Your part holds the upper end of the tension spring that lifts a snow chute's deflector.

The deflector is a plastic plate, 3 mm thick, with a hole for one M4 screw; take that hole and the plate's outer face as datum. The spring's end comes 13 mm from the hole, toward the hinge, with its axis 30 mm above the plate. Its hook is of 1.5 mm wire.

The deflector swings through 55°. With it fully down the spring pulls with about 50 N, nearly parallel to the plate and toward the hinge. The anchor sits in flying snow and is worked many times an hour. Build quantity: 3,000 a year.

The pull acts 30 mm above the plate, so the part is an angle: a foot for the screw and an upright for the hook. It is cut from 2 mm sheet and bent once.

At the bend, 50 N on a lever of about 30 mm makes 1.5 N m. The sheet is 18 mm wide there, with a section modulus of 18 × 2² / 6 = 12 mm³, so the stress is 125 MPa. Stainless steel 304, with a proof stress of about 210 MPa, leaves room for a load that repeats all winter.

The upright stands on the hinge side of the screw. The spring then presses the foot's bent end onto the plastic, and the screw, 9 mm from where the bend begins, has only some 170 N to hold.

The hook's hole is 4 mm, wide enough for the wire to turn as the deflector swings. The hook closes over the strip between this hole and the upright's top edge. So it is the strip, and not the hole, that lies on the spring's axis: the hole's centre is 26.5 mm above the plate and the top edge 31.5 mm, which puts the strip at 28.5 to 31.5 mm. With the hole at 32 mm and the top edge at 37 mm, the pull would act at about 35.5 mm, and make 148 MPa at the bend and 197 N at the screw. The screw hole is 4.5 mm. The stainless sheet stays uncoated. Powder coat would keep rust off the rest of a part in S355, but not off the hook's hole, where the wire rubs through to bare steel. The screw and its nut should be stainless too, as zinc-plated ones would rust sooner against the bare sheet.

The model, in build123d:

```python
"""Spring anchor, of stainless steel 304 sheet, uncoated."""

import math
from build123d import *

CLEAR = {3: 3.4, 4: 4.5, 5: 5.5, 6: 6.6, 8: 9, 10: 11}  # clearance holes, ISO 273
SPRING_Z = 30
ADD = Mode.ADD
CUT = Mode.SUBTRACT
WAY = {"x": Vector(1, 0, 0), "y": Vector(0, 1, 0), "z": Vector(0, 0, 1)}


def tan(degrees):
    return math.tan(math.radians(degrees))


def spot(axis, level, p):
    return Vector(*{"x": (level, p[0], p[1]), "y": (p[0], level, p[1]), "z": (p[0], p[1], level)}[axis])


def bends_of(corners):
    """Each corner with the directions in and out, the angle turned there, and its radius."""
    points = [Vector(*p[:2]) for p in corners]
    for k, p in enumerate(points):
        a, b = (p - points[k - 1]).normalized(), (points[(k + 1) % len(points)] - p).normalized()
        yield p, a, b, math.atan2(a.cross(b).Z, a.dot(b)), corners[k][2] if len(corners[k]) > 2 else 0


def inset(corners, by):
    """The outline moved inward."""
    hand = math.copysign(1, sum(turn for *_, turn, _ in bends_of(corners)))
    out = []
    for p, a, b, turn, r in bends_of(corners):
        q = p + Vector(-a.Y - b.Y, a.X + b.X) * (hand * by / (1 + a.dot(b)))
        out.append((q.X, q.Y, r and max(r - by * math.copysign(1, turn * hand), 0.4)))
    return out


def outline(axis, level, corners):
    """A sketch face from corners."""
    arcs = []
    for p, a, b, turn, r in bends_of(corners):
        reach = r * abs(math.tan(turn / 2))
        middle = p + (b - a).normalized() * (r / math.cos(turn / 2) - r) if reach else p
        arcs.append([spot(axis, level, tuple(q)) for q in (p - a * reach, middle, p + b * reach)])
    edges = []
    for arc, after in zip(arcs, arcs[1:] + arcs[:1]):
        if (arc[2] - arc[0]).length > 1e-6:
            edges.append(Edge.make_three_point_arc(*arc))
        if (after[0] - arc[2]).length > 1e-6:
            edges.append(Edge.make_line(arc[2], after[0]))
    return Face(Wire(edges))


def prism(axis, start, end, corners, draft=0):
    """An outline extruded from start to end; with draft (degrees) it narrows on the way."""
    face = outline(axis, start, corners)
    if not draft:
        return Solid.extrude(face, WAY[axis] * (end - start))
    loft = Solid.make_loft([face.outer_wire(), outline(axis, end, inset(corners, abs(end - start) * tan(draft))).outer_wire()], True)
    flat = lambda side: side.geom_type == GeomType.BSPLINE and side.is_planar
    return Solid(Shell([Face(Wire.make_polygon([edge @ 0 for edge in side.outer_wire().order_edges()])) if flat(side) else side for side in loft.faces()]))


def pad(axis, start, end, corners, draft=0, mode=ADD):
    add(prism(axis, start, end, corners, draft), mode=mode)


def rod(axis, start, end, d, at=(0, 0), draft=0):
    base, length = Plane(spot(axis, start, at), z_dir=WAY[axis] * (end - start)), abs(end - start)
    return Solid.make_cone(d / 2, d / 2 - length * tan(draft), length, base) if draft else Solid.make_cylinder(d / 2, length, base)


def boss(axis, start, end, d, spots=((0, 0),), draft=0, mode=ADD):
    add([rod(axis, start, end, d, p, draft) for p in spots], mode=mode)


def holes(axis, start, end, d, spots=((0, 0),), draft=0):
    boss(axis, start, end, d, spots, draft, CUT)


def folded(axis, start, end, line, thickness, radius=None):
    """Sheet bent along a middle line, with one inside radius."""
    radius, faces = radius or thickness, {1: [], -1: []}
    for k, (p, a, b, turn, _) in enumerate(bends_of(line)):
        a, b, turn = (b, b, 0) if k == 0 else (a, a, 0) if k == len(line) - 1 else (a, b, turn)
        for side, corners in faces.items():
            q = p + Vector(-a.Y - b.Y, a.X + b.X) * (side * thickness / 2 / (1 + a.dot(b)))
            corners.append((q.X, q.Y, turn and radius + thickness * (turn * side < 0)))
    pad(axis, start, end, faces[1] + faces[-1][::-1])


def angle_bracket(width, foot, high):
    """2 mm sheet: a foot along x with a screw hole at the origin, and an upright at its +x end."""
    folded("y", -width / 2, width / 2, [(-7, 1), (foot - 1, 1), (foot - 1, high)], 2)
    holes("z", 0, 2, CLEAR[4])


SHEATH_FOOT = 13

with BuildPart() as anchor:
    # The hook closes over the strip above its hole, so the strip's middle lies on the spring's axis
    angle_bracket(18, SHEATH_FOOT, SPRING_Z + 1.5)
    holes("x", SHEATH_FOOT - 2, SHEATH_FOOT, 4, [(0, SPRING_Z - 3.5)])

result = anchor.part
```
